A hobby servo needs a cover for its gears that also hangs the servo on its panel; 200,000 a year, for dusty, damp air. With y from mid-length and heights from the floor, it meets a 20.2x40.8 mm case at 27, is drawn down by four 2 mm screws at 15.6x36.2 that reach 33.7, and holds a 10x2.5 mm bearing at y 10.3 from 36.1 under 165 N of side load, with a 5.9 mm spline passing out, and the tops (36.8) of 1.5 mm pins at y -1 and -10.6. A 15.6 mm wheel on the first pin tops out at 35.2, with a dish 11.5 mm wide and 0.9 deep, and needs 0.35 mm of float; a 2.4 mm wide lug on the output, reaching radius 7.7 between 31.4 and 34.2, must stop 97 degrees either side of +y against 0.64 N m. Inside the cover also stand the case's lip, up to 29.5 and 1.05 mm in from the case's outside, the output's 17.75 mm wheel, up to 31.4, and a pinion on the second pin, up to 35.2 and with the same float. Rubber grommets with a 4.6 mm neck and 2.8 mm groove sit at 48.5x10, and a 15.8x10.2 mm label goes on top.

The cover takes the output's side load and passes it to the panel, so bearing seat and ears belong in one piece. It is injection moulded in PA6-GF30, with one core forming the bearing seat, both pin sockets and the stops.

The bearing presses into a 9.98 mm seat, on six crush ribs at 9.9 mm. The middle pin's boss reaches down to 34.65, into the wheel's dish, which leaves the 0.35 mm of float. The end pin's boss is only 3.2 mm across, so the wheel's tips pass it by 0.2 mm; its socket keeps a 0.83 mm wall.

The lug presses on each stop with about 0.64 / 0.00675 = 95 N, so a slanting strut ties each stop to the side wall.

The ears are 2.8 mm thick to suit the grommets. Their holes open to the edge through 3 mm slots, narrower than the neck, so the grommets slip in and stay. A rib stiffens each ear. The pilots are 7.7 mm deep, beyond the screw tips.

The model, in build123d:

```python
"""Top cover."""

from typing import NamedTuple
from build123d import *

class Teeth(NamedTuple):
    count: int
    module: float
    shift: float  # in modules
    thinning: float  # in modules
    tip_d: float
    form_d: float = 0  # where the flank runs into the round root, if that is above the base circle


CASE_W, CASE_L, CASE_R = 20.2, 40.8, 1.2  # at the upper seam
UPPER_SEAM = 27
SHOULDER = 36
DRAFT = 0.5
EDGE_R, BLEND_R, BREAK_R, CORNER_R = 0.5, 0.3, 0.2, 0.6
WALL = 0.95  # at the seams
SEAM_GAP = 0.1
DECK = 21.2
OUTPUT_Y = 10.3
OUTPUT_CENTRES = 11.3
PIN_CENTRES = 9.6
MIDDLE_Y = OUTPUT_Y - OUTPUT_CENTRES
END_Y = MIDDLE_Y - PIN_CENTRES
STOP_ANGLE = 97
EAR_SPAN, EAR_W, EAR_T, EAR_R = 53.8, 18.6, 2.8, 1
MOUNT_X, MOUNT_Y, MOUNT_D, MOUNT_SLOT = 10, 48.5, 4.6, 3
EAR_RIB_W, EAR_RIB_H = 1, 1.7
PLATEAU, PLATEAU_W, PLATEAU_FRONT, HUMP_R, HUMP_BLEND = 37.6, 17.8, -14.2, 9.9, 4
PAD, PAD_BACK, PAD_NOSE_R, NOSE_BLEND = 38, -1.6, 2.4, 0.8
BULGE, BULGE_R, BULGE_BLEND = 37.5, 6, 1.5
BOSS, BOSS_D, RING, RING_D, SPLINE_HOLE = 39.1, 13.4, 39.6, 11.6, 6.5
LABEL_W, LABEL_L, LABEL_T, LABEL_R, LABEL_Y, LABEL_PLAY = 15.8, 10.2, 0.2, 0.5, -7.4, 0.1
SCREW_X, SCREW_Y = 15.6, 36.2
PILOT_D = 1.7
PILOT_DEPTH = 7.7
PILOT_POST_R = 1.9
THIRD_WHEEL = Teeth(38, 0.4, -0.4, 0.04, 15.6, 14.35)
FIRST_WHEEL_W, SECOND_WHEEL_W, THIRD_WHEEL_W, OUTPUT_WHEEL_W = 1, 1.7, 3.2, 5.8
END_PLAY = 0.1
GEAR_FLOAT = 0.35
WHEEL_GAP = 0.6
GEAR_ROOM = 0.2
FIRST_Z = DECK + 0.5  # underside of the first gear, which stands 0.5 above the case's gear deck
SECOND_Z = FIRST_Z + FIRST_WHEEL_W + WHEEL_GAP
THIRD_Z = OUTPUT_Z = SECOND_Z + SECOND_WHEEL_W + WHEEL_GAP
GEAR_TOP = OUTPUT_Z + OUTPUT_WHEEL_W + WHEEL_GAP + THIRD_WHEEL_W
DISH_DEPTH = 0.9
PIN_D = 1.5
PIN_TOP = 36.8
PIN_SLIP = 0.03
PIN_BOSS_D = 3.6
PIN_HEADROOM = 0.2
MIDDLE_BOSS_Z, END_BOSS_Z = GEAR_TOP - DISH_DEPTH + GEAR_FLOAT, GEAR_TOP + GEAR_FLOAT  # in the cover
END_BOSS_D = 2 * (PIN_CENTRES - THIRD_WHEEL.tip_d / 2 - GEAR_ROOM)  # the tips of the third wheel pass this boss when it floats up
SEAT_PLAY = 0.02
BEARING_PRESS = 0.02
CRUSH = 0.1
CRUSH_RIB_R = 0.25
PIN_RIBS = 3
BEARING_RIBS = 6
LEAD_IN = 0.3
BEARING_D = 10
BEARING_W = 2.5
BEARING_RELIEF = 8.4
UPPER_BEARING_Z = 36.1
LUG_W = 2.4
STOP_R = 5.8
STOP_T = 1.4
STRUT_T = 1.1
STRUT_L = 8
STRUT_ANGLE = 38
ROOF_T = 1.1
PLATEAU_WALL = 0.85
COLLAR_D = 12


def at_height(z):
    return Plane.XY.offset(z)


def extrude_drafted(amount, draft_angle, mode=Mode.ADD, end_r=0):
    """Extrudes the last sketch along z and drafts its walls; a positive angle narrows it away from the sketch. end_r rounds the far edge."""
    for prism in extrude(amount=amount, mode=Mode.PRIVATE).solids():
        start, *walls, _ = prism.faces().sort_by(Axis.Z, reverse=amount < 0)
        drafted = prism.draft(walls, Plane(start.center(), z_dir=(0, 0, amount)), draft_angle)
        if end_r:
            drafted = drafted.fillet(end_r, drafted.edges().group_by(Axis.Z, reverse=amount < 0)[-1])
        add(drafted, mode=mode)


def pin_hole(play, y, mouth, depth):
    """A hole for a gear pin, with a lead-in at its mouth; depth counts upward."""
    with Locations(Plane((0, y, mouth), z_dir=(0, 0, -depth))):
        CounterSinkHole((PIN_D + play) / 2, (PIN_D + play) / 2 + LEAD_IN, abs(depth), 90)


def crush_ribs(crest_d, count, y, bottom, top, first=90):
    """Round ribs along an upright bore, with their crests on crest_d; one lies at the angle first."""
    with BuildSketch(at_height(bottom), mode=Mode.PRIVATE) as ribs:
        with Locations((0, y)):
            with PolarLocations(crest_d / 2 + CRUSH_RIB_R, count, start_angle=first):
                Circle(CRUSH_RIB_R)
    extrude(ribs.sketch, amount=top - bottom)


def case_outline(inset, posts=0, corner_r=0):
    """The case in plan, drawn in by inset; posts is the radius that is left round each case screw, corner_r its blend into the walls."""
    with BuildSketch(mode=Mode.PRIVATE) as outline:
        RectangleRounded(CASE_W - 2 * inset, CASE_L - 2 * inset, max(CASE_R - inset, 0.5))
        if posts:
            add(corner_quadrants(posts), mode=Mode.SUBTRACT)
        if corner_r:
            fillet([v for v in outline.vertices() if max(abs(v.X) - CASE_W / 2, abs(v.Y) - CASE_L / 2) > -inset - 0.01], corner_r)
    return outline.sketch


def corner_quadrants(radius):
    """A round about each case screw, run out to both walls."""
    with BuildSketch(mode=Mode.PRIVATE) as corners:
        with GridLocations(SCREW_X + 2 * radius, SCREW_Y + 2 * radius, 2, 2):
            RectangleRounded(4 * radius, 4 * radius, radius)
    return corners.sketch


def plateau_outline(inset=0):
    """The hump over the output gear, and the flat that runs forward from it."""
    front = PLATEAU_FRONT + inset
    with BuildSketch(mode=Mode.PRIVATE) as outline:
        with Locations((0, OUTPUT_Y)):
            Circle(HUMP_R - inset)
        with Locations((0, front)):
            Rectangle(PLATEAU_W - 2 * inset, OUTPUT_Y - front, align=(Align.CENTER, Align.MIN))
        fillet(outline.vertices().filter_by_position(Axis.Y, 0, OUTPUT_Y - 1), HUMP_BLEND + inset)
    return outline.sketch


def screw_places():
    return GridLocations(SCREW_X, SCREW_Y, 2, 2)


def plateau():
    """Plateau, label pad and the bulge over the end pin, blended into a slab that lies flush with the cover's shoulder."""
    with BuildPart(mode=Mode.PRIVATE) as top:
        with BuildSketch(at_height(SHOULDER)):
            add(plateau_outline())
        extrude(amount=PLATEAU - SHOULDER)
        fillet(top.edges().group_by(Axis.Z)[-1].filter_by_position(Axis.Y, PLATEAU_FRONT + 1, CASE_L), BLEND_R)
        with BuildSketch(at_height(SHOULDER)) as pad:
            with Locations((0, PLATEAU_FRONT)):
                Rectangle(PLATEAU_W, PAD_BACK - PLATEAU_FRONT, align=(Align.CENTER, Align.MIN))
            with Locations((0, PAD_BACK)):
                Circle(PAD_NOSE_R)
            fillet(pad.vertices().sort_by_distance((0, PAD_BACK))[:2], NOSE_BLEND)
        extrude(amount=PAD - SHOULDER)
        chamfer(top.edges().group_by(Axis.Z)[-1], SEAM_GAP)
        with BuildPart() as bulge:
            with BuildSketch(at_height(SHOULDER)) as plan:
                with Locations((0, END_Y)):
                    Circle(BULGE_R)
                with Locations((0, PLATEAU_FRONT)):
                    Rectangle(PLATEAU_W - 2, 2 * BULGE_R, align=(Align.CENTER, Align.MIN))
                fillet(plan.vertices().sort_by_distance((0, END_Y - BULGE_R))[:2], BULGE_BLEND)
            extrude(amount=BULGE - SHOULDER)
            fillet(bulge.edges().group_by(Axis.Z)[-1], BREAK_R)
        with BuildSketch(at_height(SHOULDER)):
            Rectangle(2 * CASE_W, 2 * CASE_L)
        extrude(amount=-ROOF_T)
        fillet(top.faces().filter_by(Plane.XY).sort_by(Axis.Z)[1].inner_wires()[0].edges(), BLEND_R)
        with BuildSketch(at_height(SHOULDER - ROOF_T)):
            add(plateau_outline(-BLEND_R - 0.05))
            with Locations((0, END_Y)):
                Circle(BULGE_R + 1)
            add(case_outline(SEAM_GAP), mode=Mode.INTERSECT)
        extrude(amount=PAD, mode=Mode.INTERSECT)
    return top.part


ceiling, plateau_ceiling, ear_top = SHOULDER - ROOF_T, PLATEAU - ROOF_T, UPPER_SEAM + EAR_T
seat_floor, socket_top = UPPER_BEARING_Z + BEARING_W, PIN_TOP + PIN_HEADROOM
with BuildPart() as cover:
    # Shell, and the plateau with its recess for the label
    with BuildSketch(at_height(UPPER_SEAM)):
        add(case_outline(0))
    extrude_drafted(SHOULDER - UPPER_SEAM, DRAFT)
    fillet(cover.edges().group_by(Axis.Z)[-1], EDGE_R)
    add(plateau())
    with BuildSketch(at_height(PAD)):
        with Locations((0, LABEL_Y)):
            RectangleRounded(LABEL_W + 2 * LABEL_PLAY, LABEL_L + 2 * LABEL_PLAY, LABEL_R + LABEL_PLAY)
    extrude(amount=-LABEL_T, mode=Mode.SUBTRACT)
    # Stepped boss round the output
    with BuildSketch(Plane.XZ.offset(-OUTPUT_Y)) as boss:
        Polygon((0, PLATEAU - 1), (BOSS_D / 2 + 1, PLATEAU - 1), (BOSS_D / 2 + 1, PLATEAU), (BOSS_D / 2, PLATEAU), (BOSS_D / 2, BOSS),
                (RING_D / 2, BOSS), (RING_D / 2, RING), (0, RING), align=None)
        fillet([v for v in boss.vertices() if abs(v.X - BOSS_D / 2) < 0.01 or (v.X > 1 and v.Y > BOSS + 0.01)], BLEND_R)
    revolve(axis=Axis((0, OUTPUT_Y, 0), (0, 0, 1)))
    # Ears with open holes, and a rib between the holes
    with BuildPart() as ears:
        with BuildSketch(at_height(UPPER_SEAM)):
            RectangleRounded(EAR_W, EAR_SPAN, EAR_R)
            with GridLocations(MOUNT_X, MOUNT_Y, 2, 2):
                Circle(MOUNT_D / 2, mode=Mode.SUBTRACT)
            with GridLocations(MOUNT_X, EAR_SPAN, 2, 2):
                Rectangle(MOUNT_SLOT, EAR_SPAN - MOUNT_Y, mode=Mode.SUBTRACT)
        extrude(amount=EAR_T)
        fillet(ears.edges().group_by(Axis.Z)[-1], BREAK_R)
    roots = cover.edges().filter_by(Axis.X).filter_by_position(Axis.Z, ear_top - 0.01, ear_top + 0.01)
    fillet(roots.filter_by_position(Axis.Y, -CASE_L / 2, CASE_L / 2), BLEND_R)
    with BuildPart() as rib:
        with BuildSketch(Plane.YZ):
            tip, wall = EAR_SPAN / 2 - BLEND_R, CASE_L / 2 - WALL / 2
            Polygon((-tip, ear_top - 1), (tip, ear_top - 1), (tip, ear_top), (wall, ear_top + EAR_RIB_H), (-wall, ear_top + EAR_RIB_H), (-tip, ear_top), align=None)
        extrude(amount=EAR_RIB_W / 2, both=True)
        fillet([e for e in rib.edges().filter_by(Plane.YZ) if e.center().Z > ear_top], BREAK_R)
    # Gear room and the pilots for the case screws
    with BuildSketch(at_height(UPPER_SEAM)):
        add(case_outline(WALL, PILOT_POST_R, CORNER_R))
    extrude_drafted(ceiling - UPPER_SEAM, DRAFT, mode=Mode.SUBTRACT, end_r=BLEND_R)
    with BuildSketch(at_height(ceiling - EDGE_R)):
        add(plateau_outline(PLATEAU_WALL))
        with Locations((0, END_Y)):
            Circle(BULGE_R - ROOF_T)
    extrude(amount=plateau_ceiling - ceiling + EDGE_R, mode=Mode.SUBTRACT)
    with BuildSketch(at_height(UPPER_SEAM)):
        with screw_places():
            Circle(PILOT_D / 2 + 0.02)
    extrude_drafted(PILOT_DEPTH, DRAFT, mode=Mode.SUBTRACT)
    # Bearing collar, pin bosses and the two stops, each with a strut to the side wall
    with BuildSketch(at_height(UPPER_BEARING_Z)):
        with Locations((0, OUTPUT_Y)):
            Circle(COLLAR_D / 2)
    extrude(amount=plateau_ceiling - UPPER_BEARING_Z)
    for y, bottom, boss_d in ((MIDDLE_Y, MIDDLE_BOSS_Z, PIN_BOSS_D), (END_Y, END_BOSS_Z, END_BOSS_D)):
        with BuildSketch(at_height(bottom)):
            with Locations((0, y)):
                Circle(boss_d / 2)
        extrude(amount=plateau_ceiling - bottom)
    stop_end = OUTPUT_Z + OUTPUT_WHEEL_W + WHEEL_GAP
    for bottom, top, within in ((stop_end, ceiling, case_outline(WALL / 2)), (ceiling, plateau_ceiling, plateau_outline(WALL / 2))):
        with BuildSketch(at_height(bottom)):
            with Locations(Location((0, OUTPUT_Y), 90 - STOP_ANGLE) * Location((STOP_R, -LUG_W / 2))):
                Rectangle(HUMP_R - STOP_R, STOP_T, align=(Align.MIN, Align.MAX))
                with Locations((0, -STOP_T)):
                    Rectangle(STRUT_T, STRUT_L, rotation=STRUT_ANGLE, align=(Align.MIN, Align.MAX))
            mirror(about=Plane.YZ)
            add(within, mode=Mode.INTERSECT)
        extrude(amount=top - bottom)
    # Bearing seat and pin sockets
    with BuildSketch(Plane.XZ.offset(-OUTPUT_Y)):
        seat_r = (BEARING_D - BEARING_PRESS) / 2
        Polygon((0, UPPER_BEARING_Z), (seat_r + LEAD_IN, UPPER_BEARING_Z), (seat_r, UPPER_BEARING_Z + LEAD_IN), (seat_r, seat_floor), (BEARING_RELIEF / 2, seat_floor),
                (BEARING_RELIEF / 2, seat_floor + 2 * END_PLAY), (SPLINE_HOLE / 2, seat_floor + 2 * END_PLAY), (SPLINE_HOLE / 2, RING), (0, RING), align=None)
    revolve(axis=Axis((0, OUTPUT_Y, 0), (0, 0, 1)), mode=Mode.SUBTRACT)
    crush_ribs(BEARING_D - CRUSH, BEARING_RIBS, OUTPUT_Y, UPPER_BEARING_Z + LEAD_IN + END_PLAY, seat_floor)
    pin_hole(PIN_SLIP, END_Y, END_BOSS_Z, socket_top - END_BOSS_Z)
    pin_hole(SEAT_PLAY, MIDDLE_Y, MIDDLE_BOSS_Z, socket_top - MIDDLE_BOSS_Z)  # its ribs keep the cover on until the screws are in
    crush_ribs(PIN_D - CRUSH, PIN_RIBS, MIDDLE_Y, MIDDLE_BOSS_Z + LEAD_IN + END_PLAY, socket_top)

result = cover.part
```
